Needed: 24 cross walls a year for a driverless carrier's welded frame. Each separates an end equipment bay from the open axle space and keeps the frame's two main webs square.

Datum: vehicle centreline and ground, in mm.
- Fits between web faces at x ±450.
- Welded to the deck's underside at z 690 and to a floor at z 175.
- Cable trunks pass at (±190, 625), and the wheel corners' cables at (±150, 320). Each uses a standard rubber fitting for an Ø80 hole in a 6 mm panel; those for the wheel corners grip every cable singly, those for the trunks are open rings.
- Load on the deck beyond it: 16 kN when the 10 t payload sits 400 mm toward that end, up to 200 mm off centre, which twists the frame with 3.2 kNm.
- Wheels throw dust and water at one side.

The twist is small for a plate of this size. Taken round the 900 × 515 mm outline, 3.2 kNm gives 3.5 N/mm of shear, under 0.6 MPa in 6 mm plate. The cable fittings therefore settle the thickness: their grooves want 6 mm.

It is a flat S355 rectangle, laser cut with four Ø80 holes. Flat edges on all sides allow plain fillet welds to webs, deck and floor, and no flange needs folding. There are no other openings, so the wheels' dirt can pass the plate only through the gaps round the trunk cables, high up.

The pattern is symmetric about the centreline, so the same plate serves either end and cannot be fitted back to front.

CAD program (build123d, mm):

```python
"""End bulkhead, drawn lying flat: y is the height above the ground, and z runs through the plate."""

from build123d import *

CUT = Mode.SUBTRACT
DECK_Z = 700
DECK_T = 10
WALL = 6
UNDER = DECK_Z - DECK_T
END_LOW = 175
BAY = 450  # half the distance between the web faces
WAY_D = 80
TRUNK_WAY, AXLE_WAY = (190, 625), (150, 320)


def holes(points, d):
    with Locations(*points):
        Circle(d / 2, mode=CUT)


def rectangle(x0, x1, y0, y1, r=0, mode=Mode.ADD):
    with Locations(((x0 + x1) / 2, (y0 + y1) / 2)):
        RectangleRounded(x1 - x0, y1 - y0, r, mode=mode) if r else Rectangle(x1 - x0, y1 - y0, mode=mode)


END_WAYS = [(s * x, z) for s in (1, -1) for x, z in (TRUNK_WAY, AXLE_WAY)]
low = END_LOW
ways = END_WAYS

with BuildPart() as plate:
    with BuildSketch():
        rectangle(-BAY, BAY, low, UNDER)
        holes(ways, WAY_D)
    extrude(amount=WALL)

result = plate.part
```
